A small air turbine that spins a spray bell at 70,000 rpm needs a stator to aim its driving and braking air. It surrounds a 46 mm wheel and sits between two flat 70 mm discs that must stand 7 mm apart. The wheel's buckets are cut 4 mm deep into its rear face and work best at 20 mm radius; it turns clockwise seen from behind. Through the rear disc come three 4 mm air holes at 30 mm radius: drive at 243°, bearing air at 270° and brake at 297°, counted anticlockwise from behind. Bearing air must pass straight on. Three M4 screws run through at the same radius, at 90°, 210° and 330°. Air is at 5 bar, and the drive must give 0.04 N·m.

Drilled jets would have to enter at a slant and break out into the bore. I mill them instead as open slots in the rear face, and the rear disc closes them. The drive slot is 3.5 mm wide and the brake slot 2 mm, and both are 2.5 mm deep. Each starts under its air hole and runs inwards along a line that passes the axis at 20 mm, the radius of the buckets.

Five square millimetres pass about 7 g/s at 5 bar. With the wheel moving at 147 m/s that gives ideally 0.047 N·m. A plain slot and open buckets turn perhaps 60% of that into torque, 0.028 N·m, so a drive slot 2 mm wide would fall about 30% short of the 0.04 asked. At 3.5 mm, its 8.75 mm² give about 0.049 N·m by the same sum, and take 12 g/s, at which the supply must still hold 5 bar. The 60% is an estimate, so the torque has to be measured on the first ring. The brake slot runs along the mirrored line, so it pushes the other way; its jet meets the buckets head-on, so 2 mm is wide enough.

The ring is turned from aluminium, 70 mm outside and 7 mm thick, so it also sets the distance between the discs. Its 48 mm bore leaves 1 mm round the wheel. Four 4.5 mm through holes take the three screws and the bearing air.

CAD program (CadQuery, mm):

```python
"""Turbine nozzle ring. z runs back from the front edge of the bell's cup: the ring's front face is at z = 85, its rear face at z = 92."""

from math import acos, cos, degrees, radians, sin
import cadquery as cq


def polar(radius, angle, z=0):
    return cq.Vector(radius * cos(radians(angle)), radius * sin(radians(angle)), z)


def evenly(count, first=0):
    return [first + k * 360 / count for k in range(count)]


TURBINE_D = 70
WHEEL_D = 46
THRUST_FACE = 85
WHEEL_ROOM = 92
TURBINE_R, TURBINE_SCREW_ANGLES = 30, evenly(3, 90)
DRIVE_ANGLE = 243
BEARING_ANGLE = 270
BRAKE_ANGLE = 297


def stack_holes(body, z):
    """The three screws and the bearing air, through one layer of the turbine."""
    spots = [polar(TURBINE_R, a) for a in [*TURBINE_SCREW_ANGLES, BEARING_ANGLE]]
    return body.copyWorkplane(cq.Workplane("XY", origin=(0, 0, z))).pushPoints(spots).hole(4.5)


DRIVE_JET_W, BRAKE_JET_W = 3.5, 2  # at 2 mm the drive would fall short of its torque
JET_L, JET_DEPTH, JET_AIM_R = 13, 2.5, 20
JET_SLANT = 90 + degrees(acos(JET_AIM_R / TURBINE_R))

nozzles = (
    cq.Workplane("XY", origin=(0, 0, THRUST_FACE))
    .circle(TURBINE_D / 2)
    .circle((WHEEL_D + 2) / 2)
    .extrude(WHEEL_ROOM - THRUST_FACE)
)
for a, hand, width in ((DRIVE_ANGLE, -1, DRIVE_JET_W), (BRAKE_ANGLE, 1, BRAKE_JET_W)):
    way = a + hand * JET_SLANT
    jet = (
        cq.Workplane("XY", origin=(0, 0, WHEEL_ROOM))
        .pushPoints([polar(TURBINE_R, a) + polar(JET_L / 2, way)])
        .slot2D(JET_L + width, width, way)
        .extrude(-JET_DEPTH)
    )
    nozzles = nozzles.cut(jet)

result = stack_holes(nozzles, WHEEL_ROOM)
```
